On this part a tape robot's tray rides up and down and turns 180°, 10 N in all; 4,000 are needed a year. From the turning axis (x right, y back) and the tape's underside, two ball carriages offer faces at y 98, each with four M2 threads at x ±72 ±6, heights 4.65 and 12.65, and a hexagon nut, 11 mm across flats, heights 1.9 to 13.9, lifts at (91.5, 75.1) and must float sideways; a toothed push-in ring for a 15 mm bore keeps it in from below. The tray's underside is at −2, with a 6 mm pivot pin, a 16 mm hub down to −3.5, and a 5 mm peg at radius 40, down to −5, which must stop the turn 2° past either end; its motor's pinion (16 teeth, module 0.8, heights −6.3 to −2.3) circles at radius 86.5, in line with the peg, from the left through the front to the right. An 11 mm flex circuit arrives at the left rear and needs loop room at radius 14 to 28; there is space down to −6.4, and to −9 within 50 mm of the axis, but round the nut's axis the lift gear, 27.2 mm across, reaches up to −1.4.

The nut lifts at one side only, so the plate must be stiff, yet there are only 4.4 mm between the tray and the robot's base. Die-cast aluminium A380, about nine times as stiff as filled nylon, allows a 3.3 mm plate and takes the teeth, walls and nut tower in one shot.

The pinion's radius leaves 80 mm for the rim: 200 teeth of module 0.8, cast only round the front, where the pinion runs.

Two ribbed walls, 22 mm high, carry the carriages. One slide in the die forms their seats flat and square. The tower's hexagon tapers for the die and leaves 0.55 mm round the nut at its bottom and 0.13 mm at its top, so the nut floats a little but cannot turn.

The tray runs on a ring 0.3 mm high at radius 67 to 70, which supports it far out. The peg runs in an arc slot. The flex lies in a shallow groove and loops in a well round the pivot, which hangs down to −7.8. The pivot's bore is drilled to 6.1 mm after casting.

CAD program (FreeCAD, mm):

```python
"""Platform. A stiff die casting, whose toothed rim faces the front. Two walls sit on the carriages, and the nut floats in the tower. The flex comes down the left rib and runs to a well round the pivot."""

from math import acos, cos, degrees, pi, radians, sin, sqrt, tan
import FreeCAD as App
import Part
from FreeCAD import Vector

ORIGIN, UP = Vector(0, 0, 0), Vector(0, 0, 1)
SIDES = (1, -1)  # right, left
WALL = 2.2  # the tower's roof over the nut
ROOT = 0.6
MODULE = 0.8
PINION_TEETH = 16
GEAR_TEETH = 32
RIM_TEETH = 200
MESH_PLAY = 0.1
PINION_R, TOOTH = MODULE * PINION_TEETH / 2, MODULE * pi
MESH_R = PINION_R + MESH_PLAY
MAST_Y = 106
MOTOR_AT = (95.5, 94)
MESH_ANGLE = 258
GEAR_CENTRES = MODULE * GEAR_TEETH / 2 + MESH_R
SCREW_AT = (MOTOR_AT[0] + GEAR_CENTRES * cos(radians(MESH_ANGLE)), MOTOR_AT[1] + GEAR_CENTRES * sin(radians(MESH_ANGLE)))
LIFT_X = 72
CARRIAGE = (17, 8, 22.5)
CARRIAGE_Z = 8.65
CARRIAGE_HOLES = [(6 * s, 4 * k) for s in SIDES for k in SIDES]
CARRIAGE_SCREWS = [(s * LIFT_X + u, CARRIAGE_Z + v) for s in SIDES for u, v in CARRIAGE_HOLES]
PLATFORM_Z, PLATFORM_HALF, PLATFORM_BACK, HUB_TOP, PIVOT_BORE = (-5.6, -2.3), 76.5, 80, -3.7, 6.1
DIE_DRAFT, CORE_DRAFT, DIE_R = 1, 2, 0.8  # the die-cast platform: outside, where it shrinks onto steel, and its inside radius
SEAT_X, SEAT_Y, SEAT_TOP, RIB_X = (63.5, 86), (95, MAST_Y - CARRIAGE[1]), 16.5, (82.5, 85.5)
TOWER_D, TOWER_TOP, NUT_Z, NUT_AF = 18.4, 18.7, (1.9, 13.9), 11
RING_D = 15
RING_SEAT = 1.3
NUT_MOUTH = NUT_Z[0] - 0.2 - RING_SEAT
FLEX_W = 11
FLEX_GROOVE = 0.6
FLEX_ANGLE = 140
WELL_R = (14, 28)
WELL_Z = (-7.8, -6.2)
FLOOR_T = 2
PEG_R = 40
PEG_D = 5
OVERTURN = 2
PICKER_PORT = (77, 96)


def about(middle, size):
    return middle - size / 2, middle + size / 2


def grown(span, by):
    return min(span) - by, max(span) + by


def sided(s, span):
    return tuple(s * v for v in span)


def flat(points):
    return Part.Face(Part.makePolygon(points + points[:1]))


def real_edges(shape):
    """The edges without the degenerate ones at the tips of cones."""
    return [e for e in shape.Edges if not e.Degenerated]


def capped(walls, z):
    """The solid inside a closed row of walls, with flat ends at both z."""
    edges = [e for wall in walls for e in real_edges(wall)]
    ends = []
    for level in z:
        border = [e for e in edges if all(abs(v.Z - level) < 1e-6 for v in e.Vertexes)]
        ends.append(Part.Face(Part.Wire(Part.sortEdges(border)[0])))
    return Part.Solid(Part.Shell(walls + ends))


def drafted(outline, z, draft):
    """A solid that has its full outline at z[0] and narrows towards z[1], with rounded inside corners.

    The outline runs anticlockwise. Each point comes with the centre of the arc that follows it, or None for a line.
    """
    foot, head = Vector(0, 0, z[0]), Vector(0, 0, z[1])
    lean = abs(z[1] - z[0]) * tan(radians(draft))
    ends = [p for p, _ in outline[1:] + outline[:1]]
    inward = []
    for (p, c), q in zip(outline, ends):
        across = Vector(p.y - q.y, q.x - p.x, 0)
        inward.append([(across if c is None else c - v).normalize() for v in (p, q)])

    walls, crests = [], []
    for i, (p, c) in enumerate(outline):
        a, b = inward[i - 1][1], inward[i][0]
        if a.cross(b).z < 0:  # an inside corner
            crests.append((p + a * lean, p + b * lean))
            walls.append(Part.makeLine(p + foot, p + b * lean + head).revolve(p, UP, degrees(b.getAngle(a))))
            continue
        if c is not None:
            shift = b * lean
        elif outline[i - 1][1] is not None:
            shift = a * lean
        else:
            shift = (a + b) * (lean / (1 + a.dot(b)))
        crests.append((p + shift, p + shift))

    for (p, c), q, here, there in zip(outline, ends, crests, crests[1:] + crests[:1]):
        if c is None:
            walls.append(flat([p + foot, q + foot, there[0] + head, here[1] + head]))
        else:
            slant = Part.makeLine(p + foot, here[1] + head)
            walls.append(slant.revolve(c, UP, degrees((p - c).getAngle(q - c))))
    return capped(walls, z)


def pad(x, y, z, draft=0):
    """A block that has its full size at z[0] and narrows upwards."""
    (x0, x1), (y0, y1) = sorted(x), sorted(y)
    return drafted([(Vector(u, v, 0), None) for u, v in ((x0, y0), (x1, y0), (x1, y1), (x0, y1))], z, draft)


def boss(at, d, z, draft):
    """A cone that has its full diameter at z[0] and narrows towards z[1]."""
    h = abs(z[1] - z[0])
    way = Vector(0, 0, 1 if z[1] > z[0] else -1)
    return Part.makeCone(d / 2, d / 2 - h * tan(radians(draft)), h, Vector(*at, z[0]), way)


def ring(r, z, draft):
    """A ring round the pivot that has its full width at z[0] and narrows towards z[1]."""
    slope = abs(z[1] - z[0]) * tan(radians(draft))
    section = [(r[0], z[0]), (r[1], z[0]), (r[1] - slope, z[1]), (r[0] + slope, z[1])]
    return flat([Vector(u, 0, v) for u, v in section]).revolve(ORIGIN, UP, 360)


def polar(r, angle):
    return Vector(r * cos(radians(angle)), r * sin(radians(angle)), 0)


def gear_outline(teeth, which):
    """The outline of involute teeth of 20 degrees with backlash; tooth 0 lies on +x. The teeth are left too long."""
    pitch = MODULE * teeth / 2
    base, tip, root = pitch * cos(radians(20)), pitch + MODULE, pitch - 1.25 * MODULE
    involute = lambda r: tan(acos(base / r)) - acos(base / r)
    half = lambda r: degrees((TOOTH / 2 - 0.08) / (2 * pitch) + involute(pitch) - involute(r))
    step = 360 / teeth
    outline = []
    for a in (k * step for k in which):
        for k in (-1, 1):
            flank = [polar(r, a + k * half(r)) for r in (root, pitch, tip)]
            centre = Part.Circle(*flank).Center
            end = centre + App.Rotation(UP, -k * 0.6).multVec(flank[2] - centre)
            if k < 0:
                outline += [(flank[0], centre), (end, None)]
            else:
                outline += [(end, centre), (flank[0], ORIGIN)]
    return outline


def crossing(p, q, centre, r, way):
    """Where the line from p to q enters (-1) or leaves (1) a circle."""
    along = (q - p).normalize()
    nearest = p + along * (centre - p).dot(along)
    return nearest + along * (way * sqrt(r**2 - (centre - nearest).Length ** 2))


low, top = PLATFORM_Z
root = MODULE * (RIM_TEETH / 2 - 1.25)
side = [(root - 1, 12), (PLATFORM_HALF, 45), (PLATFORM_HALF, SEAT_Y[0] + 1), (SEAT_X[0] + 1, SEAT_Y[0] + 1), (56, PLATFORM_BACK)]
right = [Vector(u, v, 0) for u, v in side]
left = [Vector(-u, v, 0) for u, v in side[::-1]]

# the last teeth at both ends of the rim stand on the plate's sides
rim_teeth = range(RIM_TEETH // 2 - 6, RIM_TEETH + 7)
rim = gear_outline(RIM_TEETH, rim_teeth)
for line, feet in ((left[-2:], (0, 3, 4)), (right[:2], (-5, -4, -1))):
    for i in feet:
        rising = i % 4 == 0
        centre = rim[i][1] if rising else rim[i - 1][1]
        at = crossing(*line, centre, (rim[i][0] - centre).Length, -1 if rising else 1)
        rim[i] = (at, centre if rising else None)
platform = drafted(rim + [(v, None) for v in right[1:] + left[:-1]], (low, top), DIE_DRAFT)

# the tips of the teeth
tip, rake, step = MODULE * (RIM_TEETH / 2 + 1), tan(radians(DIE_DRAFT)), 360 / RIM_TEETH
section = [(tip + rake, low - 1), (tip + 2, low - 1), (tip + 2, top + 1), (tip - (top + 1 - low) * rake, top + 1)]
tips = flat([Vector(u, 0, v) for u, v in section]).rotated(ORIGIN, UP, (rim_teeth.start - 0.5) * step)
platform = platform.cut(tips.revolve(ORIGIN, UP, len(rim_teeth) * step))

parts = [ring((WELL_R[0] - 2, WELL_R[1] + 2), (low, WELL_Z[0]), CORE_DRAFT)]
for s, start in zip(SIDES, (SCREW_AT[1], PICKER_PORT[0] - FLEX_W / 2)):
    seat = pad(sided(s, SEAT_X), (SEAT_Y[0], SEAT_Y[1] + 1), (low, SEAT_TOP), DIE_DRAFT)
    parts += [
        seat.cut(pad(sided(s, grown(SEAT_X, 1)), (SEAT_Y[1], MAST_Y), (low, SEAT_TOP))),
        pad(about(s * LIFT_X, 2.8), (PLATFORM_BACK, SEAT_Y[0] + 2), (top, SEAT_TOP), CORE_DRAFT),
        pad(sided(s, RIB_X), (start, SEAT_Y[0] + 2), (low, SEAT_TOP), CORE_DRAFT),
    ]
platform = platform.multiFuse(parts).removeSplitter()

# the long hollows: round the trough, along the middle ribs' feet, and where the ribs meet the seats
boxes = [
    App.BoundBox(-1, -1, low - 0.1, 1, 1, low + 0.1),
    App.BoundBox(LIFT_X - 2, 85, top - 0.1, LIFT_X + 2, 90, top + 0.1),
    App.BoundBox(SEAT_X[0] + 1, SEAT_Y[0] - 1, 4, RIB_X[1], SEAT_Y[0] + 1, 8),
]
hollows = []
for e in real_edges(platform):
    c = e.CenterOfMass
    if any(box.isInside(Vector(abs(c.x), c.y, c.z)) for box in boxes):
        hollows.append(e)
platform = platform.makeFillet(DIE_R, hollows)
crests = [e for e in real_edges(platform) if e.BoundBox.ZMin > SEAT_TOP - 0.1 and e.BoundBox.YLength > 10]
platform = platform.makeFillet(ROOT, crests)  # the ribs' crests, for the flex

# the tray turns on this ring
height = -FLOOR_T - top
tray_ring = Part.makeCylinder(70, height, Vector(0, 0, top)).cut(Part.makeCylinder(67, height, Vector(0, 0, top)))
platform = platform.fuse(tray_ring)

# under the nut's tower and its rib, where the lift gear lies when the platform is down
y = SEAT_Y[0] - 1
section = [(y - 20, low), (y, low), (y - 5, NUT_MOUTH), (y - 20, NUT_MOUTH)]
gear_room = flat([Vector(RIB_X[0] - 2, u, v) for u, v in section]).extrude(Vector(7, 0, 0))
carriage_holes = [
    Part.makeCylinder(2.5 / 2, 4, Vector(u, SEAT_Y[0] - 0.5, v), Vector(0, 1, 0)) for u, v in CARRIAGE_SCREWS
]
platform = platform.cut(gear_room).cut(carriage_holes)

# the nut's tower
nut_r = (NUT_AF + 1.2) / cos(pi / 6) / 2
hexagon = [(Vector(*SCREW_AT, 0) + polar(nut_r, 60 * k), None) for k in range(6)]
pocket = drafted(hexagon, (NUT_MOUTH, NUT_Z[1]), CORE_DRAFT)
platform = platform.fuse(boss(SCREW_AT, TOWER_D, (NUT_MOUTH, TOWER_TOP), DIE_DRAFT)).removeSplitter()
platform = (
    platform.cut(boss(SCREW_AT, TOWER_D - 4, (TOWER_TOP, NUT_Z[1] + WALL), CORE_DRAFT))
    .cut(Part.makeCylinder((RING_D - 0.08) / 2, RING_SEAT, Vector(*SCREW_AT, NUT_MOUTH)))
    .cut(pocket)
    .cut(Part.makeCylinder(9 / 2, 8, Vector(*SCREW_AT, NUT_Z[1] - 4)))
)

# the flex's well and groove
well = ring(WELL_R, (top, WELL_Z[1]), CORE_DRAFT)
well = well.makeFillet(DIE_R, [e for e in well.Edges if e.BoundBox.ZMax < WELL_Z[1] + 0.1])
groove = Part.makeBox(80, FLEX_W + 1, 1, Vector(WELL_R[1] - 2, -(FLEX_W + 1) / 2, top - FLEX_GROOVE))
platform = platform.cut(well).cut(groove.rotated(ORIGIN, UP, FLEX_ANGLE))

# the pivot
platform = platform.cut(boss((0, 0), 17, (top, HUB_TOP), CORE_DRAFT))
platform = platform.cut(Part.makeCylinder(PIVOT_BORE / 2, 8, Vector(0, 0, low - 4)))

# the peg's slot
first = 180 - OVERTURN + 0.45
last = first + 180 + 2 * OVERTURN - 0.9
r = (PEG_D + 0.8) / 2
narrow = r - (top - low) * tan(radians(CORE_DRAFT))
outer, inner = [
    Part.makeLine(polar(PEG_R + k * r, first) + Vector(0, 0, top), polar(PEG_R + k * narrow, first) + Vector(0, 0, low))
    for k in (1, -1)
]
slot = capped(
    [
        outer.revolve(ORIGIN, UP, last - first),
        outer.rotated(ORIGIN, UP, last - first).revolve(polar(PEG_R, last), UP, 180),
        inner.revolve(ORIGIN, UP, last - first),
        inner.revolve(polar(PEG_R, first), UP, 180),
    ],
    (top, low),
)
platform = platform.cut(slot)

result = platform
Part.show(result)
```
